- Joins the inner end of a balancer's spiral spring to the spindle.
- Datum: spindle axis and the front face of the drum's hub; positions run forward.
- Spindle: 14.95 mm across, with a 5 × 5 × 25 key that stands 2 mm proud.
- Spring: strip 1.0 × 46, from 0.5 to 46.5. Its first coil has an inner radius of 14.8. The end turns inward round an inside radius of 4.3 and runs straight, its middle 4.8 to one side of the axis, to a point 9.5 below the axis.
- Ends: the drum's hub turns at 0; the cover's fixed boss stands at 46.9.
- Torque: up to 10.1 N m, always in the winding direction, varying with each stroke; 100,000 full strokes.
- The strip is hardened and must not be kinked.
- Greased and enclosed. We need 20,000 a year.

Everything this part does can be drawn as one outline along the axis: a round back for the coil, a bore, a keyway and a slot. I therefore press it from steel powder, with no cutting afterwards.

- Outside it is 29.5 across, which fits the first coil.
- The strip pulls with 10,100 / 15.3 = 660 N. Its end hooks into a slot 2.5 wide. The slot's edge has the same 4.3 radius as the strip's bend; a sharp edge would kink the hardened strip there.
- The slot stops about 2.4 mm short of the bore. The keyway is on the opposite side, so the two do not weaken the same wall.
- The key presses with 10,100 / 8.5 / (20 × 1.95) = 30 MPa, low for sintered steel.
- The length is 46.3. That backs the whole width of the strip and leaves 0.3 of play at each end, so hub and boss do not clamp it. It can slide on the spindle, though, and the turning hub may then rub on it lightly, in grease.
- The bore is 15.1, a sliding fit for assembly.

The model, in build123d:

```python
"""Arbor. z runs forward from its rear end, which is drawn 0.3 in front of the drum's hub."""

from build123d import *

END_PLAY = 0.3
RUN_PLAY = 0.05
RECESS_H = 11.5
HUB_Y = 45.4
BUSH_BORE = 15
BUSH_L = 10
STRIP_T = 1
ARBOR_R = 14.75
TANG_R = 4.8
TANG_L = 1
COIL_STEPS = [0] + [1.6] * 4 + [1.15] * 22 + [0.7] * 19  # growth of the radius at each half turn
COIL_RADII = [ARBOR_R + 0.55 + sum(COIL_STEPS[:k + 1]) for k in range(len(COIL_STEPS))]
ARBOR_L = HUB_Y + RECESS_H - BUSH_L - 2 * END_PLAY
KEY_W = 5
KEY_HUB_DEPTH = 2.3


def rounded(corners):
    """A polygon from (x, y) or (x, y, corner radius)."""
    with BuildSketch(mode=Mode.PRIVATE) as outline:
        Polygon(*[c[:2] for c in corners], align=None)
        for x, y, r in [c for c in corners if len(c) == 3]:
            fillet(outline.vertices().sort_by_distance((x, y, 0))[0], r)
    face = outline.face()
    return face if face.normal_at().Z > 0 else -face


def arbor_outline():
    tang_x, tang_y = TANG_R - STRIP_T / 2, TANG_R - COIL_RADII[0]
    with BuildSketch(mode=Mode.PRIVATE) as outline:
        Circle(ARBOR_R)
        # The slot's edge follows the bend of the spring's tang
        with BuildSketch(mode=Mode.SUBTRACT):
            add(rounded([(-1, -ARBOR_R - 1), (tang_x + 2.5, -ARBOR_R - 1), (tang_x + 2.5, tang_y + TANG_L + 0.8, 0.6), (tang_x, tang_y + TANG_L + 0.8, 0.6),
                         (tang_x, tang_y - tang_x, tang_x - 0.01), (-1, tang_y - tang_x)]))
        Circle(BUSH_BORE / 2 + RUN_PLAY, mode=Mode.SUBTRACT)
        RectangleRounded(KEY_W + 0.1, BUSH_BORE / 2 + KEY_HUB_DEPTH, 0.25, align=(Align.CENTER, Align.MIN), mode=Mode.SUBTRACT)
    return outline.face()


with BuildPart() as arbor:
    extrude(arbor_outline(), ARBOR_L)

result = arbor.part
```
